A small winch winds two cords, each 2 mm thick, side by side in a single layer on a drum. The drum is 20 mm in diameter and 54 mm long, and is pinned to a 15.875 mm steel shaft. I need an end stop for each end of the drum, so that no turn of cord can slip off onto the shaft.

Take the drum's end face as datum. The stop sits against it, on the same shaft, which is plain there for more than 60 mm. One stop is slid on before the drum and one after it, and each must come off again with a hand tool.

The cord can push sideways with about 43 N (409 N of pull at 6°). The winch turns slowly, at up to 84 rpm, indoors. The nearest other part is 28 mm from the shaft's centre. One winch a year, so two stops.

A plain ring with a set screw does this and comes off with a hex key. I turn it from C45 bar, which holds an M5 thread well in a short length, and blacken it against rust.

The outside is 34 mm. That stands 7 mm above the drum, 5 mm above the layer of cord, so a loose turn cannot climb over. Its 17 mm radius stays well inside the 28 mm that is free.

The bore is 16 mm, an easy slide on the 15.875 mm shaft. A length of 12 mm puts the M5 screw in the middle with material on both sides. The wall is 9 mm thick, so an 8 mm set screw disappears below the surface and cannot catch a cord. Both outer edges have a 0.5 mm chamfer.

The part in CadQuery (millimetres):

```python
"""Drum collar."""

import cadquery as cq

M5 = 5
DRUM_BORE = 16
COLLAR_D, COLLAR_L = 34, 12


def sleeve(outside, bore, length, edge=0.3):
    return (
        cq.Workplane("XY")
        .circle(outside / 2)
        .extrude(length)
        .edges("%CIRCLE")
        .chamfer(edge)
        .faces(">Z")
        .workplane()
        .hole(bore)
    )


screw_hole = (
    cq.Workplane("YZ", origin=(0, 0, COLLAR_L / 2))
    .circle(M5 / 2)
    .extrude(COLLAR_D / 2)
)

result = sleeve(COLLAR_D, DRUM_BORE, COLLAR_L, 0.5).cut(screw_hole)
```
